- Needed: 800 tyres a year for a two-wheel classroom robot that starts, stops and pivots all day on smooth, dusty floors.
- The axle runs 21.5 mm above the floor, and this height is fixed.
- The wheel's drum is 37.4 mm across at its outer edge, 37.7 at its inboard edge, and 13.4 mm wide. Five half-round keys, 1.6 mm in diameter and 12.4 mm long, run along it from its inboard edge.
- A ring of 29 mm diameter stands 2 mm out of the drum's outer face.
- Each wheel carries up to 2 N and drives with up to 1.5 N at the floor.
- The tyre must not creep round the drum or come off sideways. It should go on by hand, without glue.
- Room: stay inside a cylinder of radius 58.1 about the robot's upright axis, which lies 45 mm inboard of the wheel's middle. A board's edge lies 11.5 mm inboard of that middle.

Grip on smooth floors and a fit without glue both call for soft, stretchy natural rubber. It is compression moulded round a core, between two jaws that form the tread, and then stretched off.

The outside is 43 mm, twice the axle's height. The inside is moulded at 37.1 mm, 0.3 to 0.6 less than the drum, so the tyre sits tight. Side walls of 2.8 mm reach in to 29 mm beads on both sides of the drum and keep the tyre from walking off. To go on, a bead opens from 29 to about 39 mm over the keys, 34 %, which natural rubber takes easily.

Five half-round grooves fit the keys, so the drive doesn't depend on friction.

The tread has 20 wavy cross grooves, 3.2 wide and 0.7 deep, each crossed by a thin rib in the middle. The width is 19 mm, and shoulders of 2.6 mm radius keep the outer corners within radius 57.8.

The part in build123d (millimetres):

```python
"""Tyre. Moulded a little smaller inside than the drum that it is stretched over. Origin in the middle of the wheel, z along the axle and outward."""

from build123d import *

ON = (Align.CENTER, Align.CENTER, Align.MIN)
WHEEL_D = 43
WHEEL_W = 19
TYRE_WALL, SHOULDER_R, BEAD_D = 2.8, 2.6, 29
TREADS, TREAD_DEPTH, TREAD_W, TREAD_WAVE, TREAD_RIB = 20, 0.7, 3.2, 1, 0.7
DRUM_D, DRUM_W = WHEEL_D - 2 * TYRE_WALL, WHEEL_W - 2 * TYRE_WALL
TYRE_KEYS, KEY_D, TYRE_STRETCH = 5, 1.6, 0.3

half, crown = WHEEL_W / 2, WHEEL_D / 2
with BuildPart() as groove:
    with BuildSketch(Plane.XZ.offset(TREAD_DEPTH * 5 - crown)):
        with BuildLine():
            for x in (-TREAD_W / 2, TREAD_W / 2):
                ThreePointArc((x, -half), (x - TREAD_WAVE, -half / 2), (x, 0))
                ThreePointArc((x, 0), (x + TREAD_WAVE, half / 2), (x, half))
            for z in (-half, half):
                Line((-TREAD_W / 2, z), (TREAD_W / 2, z))
        make_face()
    extrude(amount=-TREAD_DEPTH * 6)
    with BuildSketch(Plane.XZ) as root:
        Rectangle(crown - TREAD_DEPTH, WHEEL_W + 0.2, align=(Align.MIN, Align.CENTER))
        fillet(root.vertices().group_by(Axis.X)[-1], SHOULDER_R - TREAD_DEPTH)
    revolve(axis=Axis.Z, mode=Mode.SUBTRACT)
    # A thin rib crosses each groove in the middle
    Cylinder(crown + 1, TREAD_RIB, mode=Mode.SUBTRACT)
with BuildPart() as tyre:
    with BuildSketch(Plane.XZ) as section:
        with Locations((BEAD_D / 2, 0)):
            Rectangle(crown - BEAD_D / 2, WHEEL_W, align=(Align.MIN, Align.CENTER))
        fillet(section.vertices().group_by(Axis.X)[-1], SHOULDER_R)
        chamfer(section.vertices().group_by(Axis.X)[0], 0.6)
        RectangleRounded(DRUM_D - TYRE_STRETCH, DRUM_W, 0.5, mode=Mode.SUBTRACT)
    revolve(axis=Axis.Z)
    with Locations((0, 0, -DRUM_W / 2)):
        with PolarLocations(DRUM_D / 2, TYRE_KEYS, start_angle=90):
            Cylinder(KEY_D / 2, DRUM_W - 1, align=ON, mode=Mode.SUBTRACT)
    with PolarLocations(0, TREADS, start_angle=180 / TREADS):
        add(groove.part, mode=Mode.SUBTRACT)

result = tyre.part
```
